A robot's bumper slides on two 8 mm pins, each carried by one of these; 8,000 a year.

Datum: the forward of two M5 fixing points on a flat steel pan, with the second 53 mm behind it. The pin runs fore and aft straight above both, 15 mm over the pan.
- The pin slides in two bought clip bushes that snap into 9.6 mm holes in 2 mm sheet. The front sheet's forward face is at 11 mm, the rear sheet's rear face at −64 mm.
- When one corner of the bumper is hit, the pin's rear end must be able to swing at least 3 mm to each side.
- A spring round the pin presses forward from the rear bush with 7 to 15 N.
- A small switch lies flat under the pin, held by two M2 screws 9.5 mm apart at −8.7 mm.
- Blows on the bumper's lower edge load each bush with up to 120 N, up or down.
- Dust, floor damp.

The bushes ask for 2 mm sheet at two places 73 mm apart, and both must stay in line. One U-shaped strip does that: a flat base on the pan with a wall turned up at each end. S355, laser-cut and bent twice, then zinc-plated, needs no special tool at 8,000 a year.

Vertical loads lie in the plane of the 30 mm wide walls, where the sheet is stiff, so 120 N hardly moves them.

The front wall has a round 9.6 mm hole and fixes the pin. The rear wall has a slot of the same height but 16.6 mm wide. The rear bush slides in it by 3.5 mm to each side, so the bumper can slew instead of jamming, while the pin stays held in height.

The base has two 5.5 mm holes for the M5 screws. It is also tapped M2 for the switch, which puts switch and pin on the same piece and keeps their distance true.

The model, in CadQuery:

```python
"""Guide bracket. x: to the robot's right, y: forward, z: up. The datum, the forward M5 point on top of the pan, lies at (0, 188, 114)."""

import cadquery as cq

SIDES = (-1, 1)  # left, right
HEAVY = 2
PAN_Z = 114
GUIDE_Y = (124, 199)
GUIDE_Z = PAN_Z + 15
GUIDE_FLAG = 171
BUSH_HOLE = 9.6
PLUNGER = 7.5
PLUNGER_HELD = 1.2


def block(y, z, radius):
    """A block across the bracket's width, with its two lower edges rounded."""
    return (
        cq.Workplane("XY", origin=(0, (y[0] + y[1]) / 2, z[0]))
        .box(30, y[1] - y[0], z[1] - z[0], centered=(True, True, False))
        .edges("|X and <Z")
        .fillet(radius)
    )


GUIDE_SCREWS = [(0, y) for y in (GUIDE_Y[0] + 11, GUIDE_Y[1] - 11)]
SWITCH_SCREWS = [(u * 4.75, GUIDE_FLAG + PLUNGER - PLUNGER_HELD + 2) for u in SIDES]
M5_CLEAR = 5.5

back, front = GUIDE_Y
top = GUIDE_Z + 10

# a strip of sheet, bent up at both ends
part = block((back, front), (PAN_Z, top), 2 * HEAVY).cut(
    block((back + HEAVY, front - HEAVY), (PAN_Z + HEAVY, top + 5), HEAVY)
)

bush_hole = cq.Workplane("XZ", origin=(0, front, GUIDE_Z)).circle(BUSH_HOLE / 2).extrude(HEAVY)
part = part.cut(bush_hole)

# the rear bush slides in a slot, so that the bumper can slew when one corner is hit
slot = cq.Sketch().rect(BUSH_HOLE + 7, BUSH_HOLE).vertices().fillet(4.5)
part = part.cut(cq.Workplane("XZ", origin=(0, back, GUIDE_Z)).placeSketch(slot).extrude(-HEAVY))

for seats, d in ((GUIDE_SCREWS, M5_CLEAR), (SWITCH_SCREWS, 2)):
    part = part.cut(
        cq.Workplane("XY", origin=(0, 0, PAN_Z)).pushPoints(seats).circle(d / 2).extrude(HEAVY)
    )

result = part
```
